Between a toy car's motor and its axle we need an intermediate gear, 20,000 a year. All teeth are 20 degrees; x is in mm from the motor's face.

In: an acetal pinion with 8 teeth, module 0.3, shifted out by 0.33 module, x 4.8 to 7.8, on a shaft 6.75 away. Reduce it by 4.625. Out: an acetal wheel with 28 teeth, module 0.4, shifted in by 0.33 module, its teeth thinned by 0.36 module for backlash, x 2.9 to 4.7, on a shaft 7.2 away. Reduce by 3.5 there.

Two plastic bearing blocks have slots 1.6 wide and inner faces at x 1.9 and 7.7; each is 1.6 thick. The gear is laid in sideways and needs about 0.4 of end float. It turns at 1,490 rpm and carries 1.3 mN m when the motor stalls. No grease.

The ratios fix 37 teeth for the input and 8 for the output. With so few teeth the small gear would be badly undercut, so it is shifted out by 0.33 module; the large one is shifted in and thinned for backlash.

I mould both gears and their journals as one piece. A separate steel pin would add a press fit and a part to lose. The journals are 1.5 across, 0.1 under their slots, and 2 long. Small shoulders, 2.2 across, run against the blocks and leave the 0.4 of float.

The output teeth are 3 wide, so the 1.8 wide wheel stays in mesh wherever the shafts float. They carry 1.3 / 1.6 = 0.8 N at stall. The large wheel is 1.6 wide. Nylon is chosen because both partners are acetal, and unlike plastics wear each other less when they run dry.

CAD program (build123d, mm):

```python
"""Compound gear. One piece with its journals; z = 0 is midway between its thrust faces, at x = 4.8 from the motor's face, and z runs the same way as x."""

from math import acos, cos, pi, radians, sin, tan
from build123d import *

PINION_TEETH = 8
COUNTER_TEETH = 37
FIRST_MODULE = 0.3
SECOND_MODULE = 0.4
SHIFT, DEDENDUM, BACKLASH = 0.33, 1.55, 0.36  # in modules
PINION_W = 3
COUNTER_WHEEL_W, THRUST_D, THRUST_L = 1.6, 2.2, 0.4
COUNTER_L = PINION_W + COUNTER_WHEEL_W + 2 * THRUST_L  # over its thrust faces
STUB_D = 1.5
STUB_L = 2
SIDES = (-1, 1)


def level(z):
    return Plane.XY.offset(z)


def teeth(count, module):
    """Involute teeth with deep round roots, one of them on +x. Pinions are shifted out; the wheels give the backlash."""
    pinion, pressure = count == PINION_TEETH, radians(20)
    shift = SHIFT if pinion else -SHIFT
    pitch = module * count / 2
    base, root, tip = pitch * cos(pressure), pitch + module * (shift - DEDENDUM), pitch + module * (shift + 1)
    thick = module * (pi / 2 + 2 * shift * tan(pressure) - (0 if pinion else BACKLASH))

    def flank(r, k, side):
        roll = acos(min(base / r, 1))
        a = 2 * pi * k / count + side * (thick / (2 * pitch) + tan(pressure) - pressure - tan(roll) + roll)
        return r * cos(a), r * sin(a)

    with BuildSketch() as gear:
        with BuildLine():
            for k in range(count):
                for side in SIDES:
                    ThreePointArc(*(flank(r, k, side) for r in (base, (base + tip) / 2, tip)))
                RadiusArc(flank(tip, k, -1), flank(tip, k, 1), -tip)
                gap = 2 * pi * (k + 0.5) / count
                ThreePointArc(flank(base, k, 1), (root * cos(gap), root * sin(gap)), flank(base, k + 1, -1))
        make_face()
    return gear.sketch


start = THRUST_L - COUNTER_L / 2
with BuildPart() as gear:
    Cylinder(STUB_D / 2, COUNTER_L + 2 * STUB_L)
    chamfer(gear.edges().filter_by(GeomType.CIRCLE), 0.3)
    Cylinder(THRUST_D / 2, COUNTER_L)
    extrude(level(start) * teeth(PINION_TEETH, SECOND_MODULE), PINION_W)
    extrude(level(start + PINION_W) * teeth(COUNTER_TEETH, FIRST_MODULE), COUNTER_WHEEL_W)

result = gear.part
```
